- Drives the output wheel of a strong servo at 3.4 : 1. This is the most heavily loaded mesh in the product.
- Output wheel: 34 teeth, module 0.5, 20 degrees, profile shift -0.4; axis 11 mm away; teeth from 3.2 to 7.7 mm above the gear deck.
- Runs on a fixed hardened pin, 2 mm across, between a shim at 3.3 mm and a flange at 10.5 mm above the deck.
- Takes its torque from a coaxial wheel, 14.5 mm across, that is fixed to it between 7.9 and 10.4 mm. That wheel's bore may be shaped to suit.
- Tooth force round the pitch circle: 461 N at stall, 153 N in lasting use; 181 rpm unloaded.
- Enclosed and greased. The shop cannot grind bores under 3 mm.
- 1,500 needed a year.

The ratio and the 11 mm centres call for 10 teeth at module 0.5. So few would be deeply undercut, and a shift of +0.4 avoids nearly all of it. The root circle is then 4.15 mm, which leaves a 1.06 mm rim round the bore.

At stall the contact stress is about 2,450 MPa over 4.4 mm of shared face, and about 1,400 in lasting use. That calls for case-hardened 16MnCr5, and stall stays an occasional load.

The teeth run the full 7.1 mm, so the hob passes straight through. Over the last 2.5 mm their tips are ground to 5.5 mm. This stub is pressed into matching notches in the driving wheel, against the shoulder left by the 6.3 mm tips.

The bore is too small to grind, so it is reamed before hardening, with 0.03 mm of play on the pin.

The part in CadQuery (millimetres):

```python
"""Third pinion. Origin: on the axis, at the stub's end. Drawn upside down: in the servo this end is uppermost, 10.4 mm above the gear deck."""

from math import acos, cos, pi, radians, sin, tan
import cadquery as cq


class Gear:
    def __init__(self, teeth, module, shift, topping=0):
        self.teeth = teeth
        self.module = module
        self.shift = shift
        self.topping = topping


EDGE = 0.1  # broken edge
CENTRE_PIN_D = 2
PIN_PLAY = 0.03
PRESSURE_ANGLE, SHIFT, TOPPING, BACKLASH = 20, 0.4, 0.1, 0.01
THIRD_PINION = Gear(10, 0.5, SHIFT, TOPPING)
THIRD_WHEEL_B = 2.5
THIRD_PINION_L = 7.1


def pitch_d(gear):
    return gear.module * gear.teeth


def tip_d(gear):
    return pitch_d(gear) + 2 * gear.module * (1 + gear.shift - gear.topping)


def root_d(gear):
    return pitch_d(gear) + 2 * gear.module * (gear.shift - 1.25)


def stub_d(pinion):
    """Where a pinion enters its wheel, its teeth are ground down to this, which leaves a shoulder."""
    return pitch_d(pinion) + pinion.module


def polar(d, angle):
    return cq.Vector(d / 2 * cos(angle), d / 2 * sin(angle))


def flank(gear, d, thinner=BACKLASH):
    """The angle of an involute flank at diameter d, for the gap that lies on +x."""
    angle = radians(PRESSURE_ANGLE)
    roll = acos(min(1, pitch_d(gear) * cos(angle) / d))
    thickness = gear.module * (pi / 2 + 2 * gear.shift * tan(angle)) - thinner
    half = thickness / pitch_d(gear) + tan(angle) - angle - tan(roll) + roll
    return pi / gear.teeth - half


def gap(gear, length):
    """What the hob takes out of a blank between two teeth."""
    inner, outer = root_d(gear), tip_d(gear) + 0.01
    flare = 0.25 * gear.module  # how far the root fillets spread
    foot = max(inner + 3 * flare, pitch_d(gear) * cos(radians(PRESSURE_ANGLE)))
    low, middle, high = (polar(d, flank(gear, d)) for d in (foot, (foot + outer) / 2, outer))
    heel = polar(inner, flank(gear, foot) - 2 * flare / inner)

    # the root fillet leaves the flank radially; bend is the middle of its arc
    chord = heel - low
    turn = chord.normalized() - low.normalized()
    bend = low + turn * (chord.Length / turn.Length**2)

    def opposite(p):
        return (p.x, -p.y)

    return (
        cq.Workplane("XY")
        .moveTo(high.x, high.y)
        .threePointArc((middle.x, middle.y), (low.x, low.y))
        .threePointArc((bend.x, bend.y), (heel.x, heel.y))
        .threePointArc((inner / 2, 0), opposite(heel))
        .threePointArc(opposite(bend), opposite(low))
        .threePointArc(opposite(middle), opposite(high))
        .threePointArc((outer / 2, 0), (high.x, high.y))
        .close()
        .extrude(length)
    )


gear = THIRD_PINION
length = THIRD_PINION_L
stub = THIRD_WHEEL_B
bore = CENTRE_PIN_D + PIN_PLAY

piece = (
    cq.Workplane("XY")
    .circle(stub_d(gear) / 2)
    .extrude(stub)
    .faces(">Z")
    .workplane()
    .circle(tip_d(gear) / 2)
    .extrude(length - stub)
    .faces("<Z or >Z")
    .edges()
    .chamfer(EDGE)
    .faces(">Z")
    .workplane()
    .hole(bore)
    .edges(cq.selectors.RadiusNthSelector(0))
    .chamfer(EDGE)
)

tooth_gap = gap(gear, length)
for i in range(gear.teeth):
    piece = piece.cut(tooth_gap.rotate((0, 0, 0), (0, 0, 1), (i + 0.5) * 360 / gear.teeth))

result = piece
```
